Three of these hang a sprayer's liquid units on a level 20 mm aluminium tube that must not be drilled. Two carry a pump tray: its flat back lies 16 mm from the tube's axis and has an M4 thread 18.5 mm above it. The third is turned a quarter round and carries a flow meter, whose base has the same 16 and 18.5 mm offsets. The loaded tray weighs 0.6 kg, with its centre 38 mm from the axis, and must not swing down in a 1.5 g landing. Two of the supports stand only 23 mm apart, centre to centre. Crop spray reaches them. With 100 craft a year, 300 are needed.

At 1.5 g the tray weighs 8.8 N and turns about the tube with 0.33 N·m, or 0.17 N·m per support. With a friction of 0.2 on a 20 mm tube, a squeeze of about 40 N resists that, so one M3 screw is ample.

The ring is 27 mm across with a 20.1 mm bore. It is slit by 1.5 mm between lugs that reach 22 mm from the axis, with the screw at 17 mm. On the far side a flat pad, 6 mm thick, has its face at 16 mm and a 4.5 mm hole at 18.5 mm for the M4 screw. That hole lies clear of the ring, so the screw can be reached past the tube.

The width is 16 mm, which leaves 7 mm between the two closest supports. Because both loads share the offsets, one part serves all three places. It is printed in PA12: no tool, and the nylon flexes enough to close on the tube.

CAD program (FreeCAD, mm):

```python
"""Saddle. Clamps on the crossbar; its pad carries the pump tray or the flow meter."""

import FreeCAD as App
import Part
from FreeCAD import Vector

X, Y, Z = Vector(1, 0, 0), Vector(0, 1, 0), Vector(0, 0, 1)
CLEAR = {3: 3.4, 4: 4.5, 5: 5.5}
SLEEVE_D = 29
SLIT = 1.5
LUG_HALF = 5.5
LUG_REACH = 22
PINCH = 17
CLAMP_PLAY = 0.1
BAR_D = 20
SADDLE_W = 16
SADDLE_OFF = 16
SADDLE_SCREW = 18.5


def block(x0, x1, y0, y1, z0, z1, r=0):
    """A box between corners, its edges along x rounded to r."""
    box = Part.makeBox(x1 - x0, y1 - y0, z1 - z0, Vector(x0, y0, z0))
    if r:
        box = box.makeFillet(r, [e for e in box.Edges if e.BoundBox.XLength > 1])
    return box


def rod(d, start, way, length):
    return Part.makeCylinder(d / 2, length, Vector(*start), way)


half = SADDLE_W / 2

saddle = rod(SLEEVE_D - 2, (-half, 0, 0), X, SADDLE_W)
saddle = saddle.fuse(block(-half, half, -SADDLE_OFF, 6 - SADDLE_OFF, -6, SADDLE_SCREW + 5.5, 1))
saddle = saddle.fuse(block(-half, half, 0, LUG_REACH, -LUG_HALF, LUG_HALF, 1))
saddle = saddle.removeSplitter()
saddle = saddle.cut(rod(BAR_D + CLAMP_PLAY, (-half, 0, 0), X, SADDLE_W))
saddle = saddle.cut(block(-half, half, 0, LUG_REACH, -SLIT / 2, SLIT / 2))
saddle = saddle.cut(rod(CLEAR[3], (0, PINCH, -LUG_HALF), Z, 2 * LUG_HALF))
saddle = saddle.cut(rod(CLEAR[4], (0, -SADDLE_OFF, SADDLE_SCREW), Y, 6))

result = saddle.removeSplitter()
Part.show(result)
```
